- What it does: the small finger grip on a crank knob, free to turn while the operator winds at up to 120 rpm.
- Pivot: a shoulder screw standing on the knob's face, shoulder 4.95 mm across and 12 long, head 8 across.
- Place: the pivot is 10.5 mm from the knob's axis. Nothing may sweep beyond 16.5 mm from that axis.
- Loads: a 40 N pinch in use, 100 N sideways at worst.
- It must run without oil, as fingers touch it, and must not slip out of them.
- Indoors; 1,000 a year.

Acetal runs dry on steel and feels warm to the fingers. At 1,000 a year a piece this simple is turned from black rod in one set-up, without a mould.

The bore is 5 mm, 0.05 over the shoulder. The length is 11.7 mm, so 0.3 remains endwise and the screw can be tightened hard without pinching the handle. At 100 N the bore's mean pressure is 100 / (4.95 x 11.7) = 1.7 MPa, which is low for acetal.

The outside grows from 7.5 mm at the knob to 9 mm over the first 8 mm and then runs straight. The wider outer end keeps fingers from sliding off. It reaches 15 mm from the knob's axis. The thinnest wall, at the foot, is 1.25 mm, and the outer edge is rounded 0.5.

The model, in build123d:

```python
"""Handle."""

from build123d import *

HANDLE_D = 9
HANDLE_EDGE_R = 0.5
HANDLE_FOOT_D, HANDLE_WAIST_L, HANDLE_BORE_D, HANDLE_PLAY = 7.5, 8, 5, 0.15
SHOULDER_L = 12
HANDLE_L = SHOULDER_L - 2 * HANDLE_PLAY


def rims(part, d):
    """The circular edges of that diameter."""
    return part.edges().filter_by(GeomType.CIRCLE).filter_by(lambda e: abs(2 * e.radius - d) < 1e-4)


with BuildPart() as handle:
    with BuildSketch(Plane.XZ):
        Polygon((0, 0), (HANDLE_FOOT_D / 2, 0), (HANDLE_D / 2, HANDLE_WAIST_L), (HANDLE_D / 2, HANDLE_L), (0, HANDLE_L), align=None)
    revolve(axis=Axis.Z)
    fillet(rims(handle, HANDLE_D).sort_by(Axis.Z)[-1], HANDLE_EDGE_R)
    Hole(HANDLE_BORE_D / 2)

result = handle.part
```
